Background: in a compact servo gearbox the first compound gear has no shaft of its own. It spins on the journal of a slower gear. This part is its pinion, which also carries its wheel.

Requirements, heights in mm from the shim it stands on:

- Journal: 5.97 across, turning at 70 rpm the same way; its shoulder is at 6, with a 0.4 fillet, and can rise by 0.2 with its gear.
- Speed: 1,400 rpm, in grease.
- Wheel to carry: 0 to 2.5, tip diameter 28.8, bored to suit.
- Gear to drive: 78 teeth, module 0.5, shift -0.6, 20 degrees, axis 24 away, face 3 to 5.5.
- Torque: 0.7 N m at stall.
- Volume: 3,000 a year.

With 24 mm centres and module 0.5, the pinion gets 96 - 78 = 18 teeth, shifted by +0.6. The shift helps here: it lifts the root to 8.35 mm, so nearly 1.2 mm of metal stays between root and bore.

The part is 6 mm long and fills the space between shim and shoulder; the 0.2 mm by which the slower gear can rise is its end play. Its lower 2.5 mm is turned down to stub teeth 9.81 mm across for the wheel. On such a thin ring I keep the press to about 0.01 mm. The bore still closes by about that much, so it is ground to 6.01 mm and ends with 0.03 mm of running play. A 0.5 mm chamfer at its top clears the journal's fillet.

Bore and journal slide at about 0.4 m/s, and the teeth carry 0.7 / 0.0045 = 156 N. Case-hardened 16MnCr5 serves both, hobbed and then ground in the bore and on the stubs.

CAD program (CadQuery, mm):

```python
"""First pinion."""

import math
import cadquery as cq

LEAD_IN = 0.3  # chamfer of bores and shaft ends
RING_PRESS = 0.012
PRESSURE_ANGLE = 20
THINNING = 0.03  # off each gear's teeth, for quench and centres; with the journals' play the output has 0.4 degrees of backlash

FIRST_PINION = (0.5, 18, 0.6)  # module, count, shift
LARGE_BUSH_BORE = 6
JOURNAL_R = 0.4
LENGTH, WHEEL_WIDTH, STUB_D = 6, 2.5, 9.8
BORE_CLOSURE = 0.01  # the first pinion's bore closes so much when its wheel is pressed on


def tip_d(teeth):
    module, count, shift = teeth
    return module * (count + 2 * (1 + shift))


def polar(radius, angle):
    return radius * math.cos(angle), radius * math.sin(angle)


def involute(teeth, low, high, thinner):
    """(radius, angle from the tooth's middle) along one flank."""
    module, count, shift = teeth
    alpha, pitch_r = math.radians(PRESSURE_ANGLE), module * count / 2
    half = (module * (math.pi / 2 + 2 * shift * math.tan(alpha)) - thinner) / (2 * pitch_r) + math.tan(alpha) - alpha
    radii = [low + (high - low) * (k / 4) ** 1.5 for k in range(5)]
    angles = [math.acos(min(1, pitch_r * math.cos(alpha) / r)) for r in radii]
    return [(r, half - math.tan(a) + a) for r, a in zip(radii, angles)]


def root_fillet(teeth):
    """(radius, angle from the tooth's middle) along the curve that the hob's rounded tip leaves."""
    m, count, shift = teeth
    alpha, pitch_r = math.radians(PRESSURE_ANGLE), m * count / 2
    tip_r = 0.38 * m
    across = m * math.pi / 4 + THINNING / 2 - (1.25 * m - tip_r) * math.tan(alpha) - tip_r / math.cos(alpha)
    points = []
    for normal in (f * (math.pi / 2 - alpha) for f in (0, 0.65, 1)):
        u, v = across + tip_r * math.sin(normal), m * (shift - 1.25) + tip_r * (1 - math.cos(normal))
        x = -v * math.tan(normal)
        points.append((math.hypot(x, pitch_r + v), math.pi / count - math.atan2(x, pitch_r + v) + (x - u) / pitch_r))
    return points


def toothed(count, curves):
    """An outline of teeth, the first on +X; curves: one flank from root to tip, as arcs through three points each."""
    (root_r, root), (top_r, top), pitch = curves[0][0], curves[-1][-1], 2 * math.pi / count
    rising = [[(r, -a) for r, a in curve] for curve in curves]
    tip = [(top_r, -top), (top_r, 0), (top_r, top)]
    falling = [curve[::-1] for curve in reversed(curves)]
    gap = [(root_r, root), (root_r, pitch / 2), (root_r, pitch - root)]
    outline = cq.Workplane("XY").moveTo(*polar(root_r, -root))
    for middle in (k * pitch for k in range(count)):
        for arc in [*rising, tip, *falling, gap]:
            through, end = (polar(r, middle + a) for r, a in arc[1:])
            outline = outline.threePointArc(through, end)
    return outline.close()


def gear_outline(teeth, beyond=0.05):
    """beyond: modules by which the teeth stand past the blank, whose outside then gives the tips."""
    module, count, _ = teeth
    root = root_fillet(teeth)
    flank = involute(teeth, root[-1][0], tip_d(teeth) / 2 + beyond * module, THINNING)
    flank[0] = root[-1]
    return toothed(count, [root, flank[:3], flank[2:]])


def pinion_profile():
    """The outside of a pinion's blank, from its stub end on z = 0 to its top."""
    stub, tip = (STUB_D + RING_PRESS) / 2, tip_d(FIRST_PINION) / 2
    return [
        (stub - LEAD_IN, 0),
        (stub, LEAD_IN),
        (stub, WHEEL_WIDTH),
        (tip, WHEEL_WIDTH),
        (tip, LENGTH - LEAD_IN),
        (tip - LEAD_IN, LENGTH),
    ]


def first_pinion_profile():
    """Its upper chamfer clears the fillet of the journal that it runs on."""
    hole, relief = (LARGE_BUSH_BORE + BORE_CLOSURE) / 2, JOURNAL_R + 0.1
    return [(hole + LEAD_IN, 0), *pinion_profile(), (hole + relief, LENGTH), (hole, LENGTH - relief), (hole, LEAD_IN)]


blank = cq.Workplane("XZ").polyline(first_pinion_profile()).close().revolve(360, (0, 0, 0), (0, 1, 0))
teeth = gear_outline(FIRST_PINION).extrude(LENGTH + 1, both=True)

result = blank.intersect(teeth)
```
